A press welder's table is bolted to a narrow pedestal and reaches far out to both sides. This part props the table's rear channel on the cabinet below, once at each side.

- Datum: the cabinet's outer top edge, level with the channel's rear face. The cabinet's top is a 50 mm square steel tube there, running front to back, with 4 mm corner radii.
- The steel channel crosses the tube at right angles. Its underside is 105 mm above the tube and 40 mm wide.
- Load: 1 kN down. Half of a laden tray, 14 kg, and 17 kg of the table act 430 mm beyond the pedestal's edge, and the prop stands 135 mm beyond it: 31 x 9.81 x 430 / 135 = 970 N.
- The table frame is welded and coated by itself, lowered onto the cabinet, and must lift off again.
- Make 400 a year, for indoor machines.

I make the prop as an L of 4 mm S235, laser cut and folded once. It is welded to the channel and coated with the table frame. Its foot only stands on the tube, with shims between, so the table lifts off without another bolt to undo.

The part is 103 mm high, 2 mm less than the gap, which leaves room for the shims. The 42 mm foot is what makes it stand safely: the upright is flush with the cabinet's side, so without a foot its 4 mm edge would rest on the tube's rounded corner.

The part is 180 mm wide along the tube, and 40 mm of that meets the channel. Counting only those 40 mm, compression is 1000 / (40 x 4) = 6 N/mm². The load comes down about 6 mm outside the flat of the foot, so the bend sees 1000 x 6 / (40 x 4² / 6) = 56 N/mm². S235 carries that easily.

Table and cabinet are welded separately, so the real gap can be about 1 mm more or less than 105 mm. A part of the full 105 mm would take up none of that: too short, it would carry nothing; too long, it would hold the channel off the pedestal. At 103 mm it leaves 1 to 3 mm under the foot, which is packed with steel shims once the table is bolted down. They are 34 x 40 mm and cover the flat of the foot right below the channel, so the load stays 6 mm outside them. The shims are glued to the foot, not to the tube: the tray's load comes off each time it slides in, and loose ones would creep out. So they also lift off with the table.

CAD program (OpenSCAD, mm):

```openscad
// Table stay. The origin is on the cabinet's outer top edge, at the middle of the part's width:
// 90 mm in front of the channel's rear face, with which the part's rear edge is level.
// X points inward over the tube and Z up.

$fn = 96;

BASE_H = 740;
PEDESTAL_Z = 845;
STAY_L = 180;
STAY_FOOT = 42;
STAY_T = 4;
SHIM = 2;  // left under the foot; 1 to 3 as fitted

function arc(c, r, a0, a1, n = $fn / 4) =
    [for (i = [0 : n]) let (a = a0 + (a1 - a0) * i / n) c + r * [cos(a), sin(a)]];

// Angle profile of sheet of thickness t, with inside radius r at the corner.
module folded(foot, height, t, r) {
    c = [t + r, t + r];
    polygon(concat(
        arc(c, r + t, 180, 270),
        [[foot, 0], [foot, t]],
        arc(c, r, 270, 180),
        [[t, height], [0, height]]
    ));
}

translate([0, 0, SHIM]) rotate([90, 0, 0])
    linear_extrude(height = STAY_L, center = true)
        folded(STAY_FOOT, PEDESTAL_Z - BASE_H - SHIM, STAY_T, STAY_T);
```
